- The cylinder in which a salon chair's hydraulic ram rises.
- Heights are from the thrust washer it stands on. The washer is 26 mm across.
- Below, it enters a 28.7 mm socket that reaches up to 41.5 mm. Above, it enters another from 170.5 mm to a floor at 182.5 mm. It must not hold these two castings apart.
- Each socket has an O-ring of 2 mm cord in a groove 31.8 mm across, at 34 to 36.5 mm and at 173 to 175.5 mm. The tube is pushed in past them.
- A 25 mm guide ring on the ram's foot slides inside, its middle rising to 161 mm.
- Oil at 4.7 MPa. The guide ring also pushes sideways with up to 5.9 kN at the top of its travel.
- Stands in a closed oil reservoir, which is half full when the ram is right up.
- 1,500 a year.

Drawn mild steel tube is strong enough. At 4.7 MPa the hoop stress is 4.7 × 25 / (2 × 1.79) = 33 MPa. The guide ring's side push acts only 9.5 mm below the upper socket, so it bends the tube by about 52 N m, or 55 MPa.

Stock tube of 28.575 mm outside slides into the 28.7 mm sockets and leaves a narrow gap for the O-rings to seal. Its bore is finished to 25 mm for the guide ring, because the drawn bore is slightly smaller.

The tube is 182 mm long. That leaves 0.5 mm under the upper socket's floor, so the castings seat on their own faces and not on this tube.

Both outer ends have a 0.8 mm chamfer to ease them past the O-rings. The bore stays plain from end to end. The reservoir's oil covers the lower part of the tube. The upper part stands in the closed air space above, so the tube is wiped with the same oil at assembly and needs no coating.

CAD program (FreeCAD, mm):

```python
"""Pressure tube."""

import FreeCAD as App
import Part
from FreeCAD import Vector

GUIDE_D = 25
THRUST_T = 1.5
CYLINDER_D = 28.575
CYLINDER_FLOAT = 0.5
RAM_FLOOR = 27
LEAD_IN = 0.8
HEAD_Z = 199
HEAD_SOCKET = 12
RAM_LOW = RAM_FLOOR + THRUST_T

length = HEAD_Z + HEAD_SOCKET - RAM_LOW - CYLINDER_FLOAT

outer = Part.makeCylinder(CYLINDER_D / 2, length)
rims = [e for e in outer.Edges if isinstance(e.Curve, Part.Circle)]
outer = outer.makeChamfer(LEAD_IN, rims)

bore = Part.makeCylinder(GUIDE_D / 2, length + 2, Vector(0, 0, -1))

result = outer.cut(bore)
Part.show(result)
```
